The shell of a generator's control cabinet is held between two posts 510 mm apart and has a hinged door in front. From the middle of its back, each post takes M8 bolts 153 mm below and 192 mm above, at 30 and 90 mm forward. A 3 mm door frame is welded on, with its front face 149 mm forward. Two hinges on the left side use M4 screws 140.5 mm forward, 12 mm above and below heights of -145 and +155 mm. Cables enter through M25 openings: one in the floor, 205 mm to the right and 120 mm forward, and one in the back, 145 mm to the right and 188 mm down. A mounting plate of 440 x 345 mm goes inside. Another box begins 228 mm below the middle. Yearly quantity: 300.

I fold the back and all four sides from one blank of 2 mm DC01. Only the four corners then need welding, and each has a relief at the bend. A box built from separate panels would need a weld along every edge.

The shell is 510 mm wide to fill the space between the posts, and 436 mm high. That leaves 10 mm to the box below and room for the mounting plate. It is 146 mm deep, so the 3 mm frame brings the front to 149 mm.

All openings are cut by laser in the flat: 9 mm holes for the post bolts in both sides, 4.5 mm holes for the hinge screws in the left side, and two 25.3 mm holes for the cables.

The model, in build123d:

```python
"""Control box, lying on its back: from the middle of the back, x runs to the right, y up and z forward."""

from functools import cache
from build123d import *

BEND_R = {0.3: 0.3, 1: 1.5, 1.5: 2, 2: 2.5, 3: 4, 4: 5, 5: 6.5, 6: 8, 10: 15}  # inside radius by sheet thickness
CLEAR = {3: 3.4, 4: 4.5, 5: 5.5, 6: 6.6, 8: 9, 10: 11, 12: 13.5, 16: 17.5}
CABINET_W = 510
CABINET_BACK = -490
CABINET_FRONT = -660
SHEET_T = 2
FRAME_T = 3
CONTROL_Z, CONTROL_H, DOOR_D, DOOR_GAP = 1098, 436, 20, 1
CONTROL_D = CABINET_BACK - CABINET_FRONT - DOOR_D - DOOR_GAP - FRAME_T
CONTROL_BOLTS = [(y, z) for y in (-520, -580) for z in (945, 1290)]
HINGE_V = (-145, 155)
HINGE_SCREW = (9, 12)
HARNESS_U, HARNESS_W, HARNESS_HOLE, HARNESS_OUT = 205, 120, 25.3, (145, -188)  # M25
ADD = Mode.ADD
CUT = Mode.SUBTRACT
X, Y, Z = Vector(1, 0, 0), Vector(0, 1, 0), Vector(0, 0, 1)


def outline(corners):
    """A polygon; a third number rounds that corner."""
    with BuildSketch() as sketch:
        Polygon(*[c[:2] for c in corners], align=None)
        for u, v, r in (c for c in corners if len(c) > 2):
            fillet(sketch.vertices().sort_by_distance((u, v, 0))[0], r)
    return sketch.sketch


def panes(w, h, r=0, at=((0, 0),)):
    """Rectangles, with corners of radius r, about the points at."""
    with BuildSketch() as one:
        RectangleRounded(w, h, r) if r else Rectangle(w, h)
    return Sketch([Pos(*p) * one.sketch.face() for p in at])


def beside(points, t):
    """The line that runs t to the left of points."""
    left = [Z.cross(Vector(*b) - Vector(*a)).normalized() for a, b in zip(points, points[1:])]
    steps = [(m + n) * (t / (1 + m.dot(n))) for m, n in zip([left[0], *left], [*left, left[-1]])]
    return [(u + s.X, v + s.Y) for (u, v), s in zip(points, steps)]


def folded(points, t):
    """Section of a bent sheet: one face runs through points, the metal lies to its left."""
    face, back = list(points), beside(points, t)
    for k in range(1, len(points) - 1):
        a, b, c = (Vector(*p) for p in points[k - 1:k + 2])
        outer = (b - a).cross(c - b).Z > 0
        face[k], back[k] = (*face[k], BEND_R[t] + t * outer), (*back[k], BEND_R[t] + t * (not outer))
    return outline(face + back[::-1])


def shaped(section):
    return outline(section) if isinstance(section, list) else section


def along_x(section, x0, x1, mode=ADD):
    """Extrudes a section drawn in (y, z)."""
    extrude(Plane.YZ.offset(x0) * shaped(section), x1 - x0, dir=X, mode=mode)


def along_y(section, y0, y1, mode=ADD):
    """Extrudes a section drawn in (x, z)."""
    extrude(Plane.XZ.offset(-y0) * shaped(section), y1 - y0, dir=Y, mode=mode)


def along_z(section, z0, z1, mode=ADD):
    """Extrudes a section drawn in (x, y)."""
    extrude(Plane.XY.offset(z0) * shaped(section), z1 - z0, dir=Z, mode=mode)


def bosses(d, places, way, length, mode=ADD):
    add([Solid.make_cylinder(d / 2, length, Plane(p, z_dir=way)) for p in places], mode=mode)


def holes(d, places, way, depth):
    bosses(d, places, way, depth, CUT)


def pan(w, h, depth, t):
    """A sheet on z = 0 with four sides folded up; the corners close to a seam above their reliefs."""
    corner, seam = BEND_R[t] + t, t + 0.2
    along_y(folded([(-w / 2, depth), (-w / 2, 0), (w / 2, 0), (w / 2, depth)], t), corner - h / 2, h / 2 - corner)
    along_x(folded([(-h / 2, depth), (-h / 2, 0), (h / 2, 0), (h / 2, depth)], t), corner - w / 2, w / 2 - corner)
    along_z(panes(t, h - 2 * seam, at=[(s * (w - t) / 2, 0) for s in (-1, 1)]), corner + 1, depth)
    along_z(panes(w - 2 * seam, t, at=[(0, s * (h - t) / 2) for s in (-1, 1)]), corner + 1, depth)


HINGE_W = CONTROL_D + FRAME_T + DOOR_GAP / 2
HINGE_SCREW_V = [v + s * HINGE_SCREW[1] for v in HINGE_V for s in (-1, 1)]


def box(height, depth, centre_z, bolts):
    pan(CABINET_W, height, depth, SHEET_T)
    holes(CLEAR[8], [(-CABINET_W / 2, z - centre_z, CABINET_BACK - y) for y, z in bolts], X, CABINET_W)


@cache
def make_control_box():
    with BuildPart() as part:
        box(CONTROL_H, CONTROL_D, CONTROL_Z, CONTROL_BOLTS)
        holes(CLEAR[4], [(-CABINET_W / 2, v, HINGE_W - HINGE_SCREW[0]) for v in HINGE_SCREW_V], X, SHEET_T)
        holes(HARNESS_HOLE, [(HARNESS_U, -CONTROL_H / 2, HARNESS_W)], Y, SHEET_T)
        holes(HARNESS_HOLE, [(*HARNESS_OUT, 0)], Z, SHEET_T)  # engine harness
    return part.part


result = make_control_box()
```
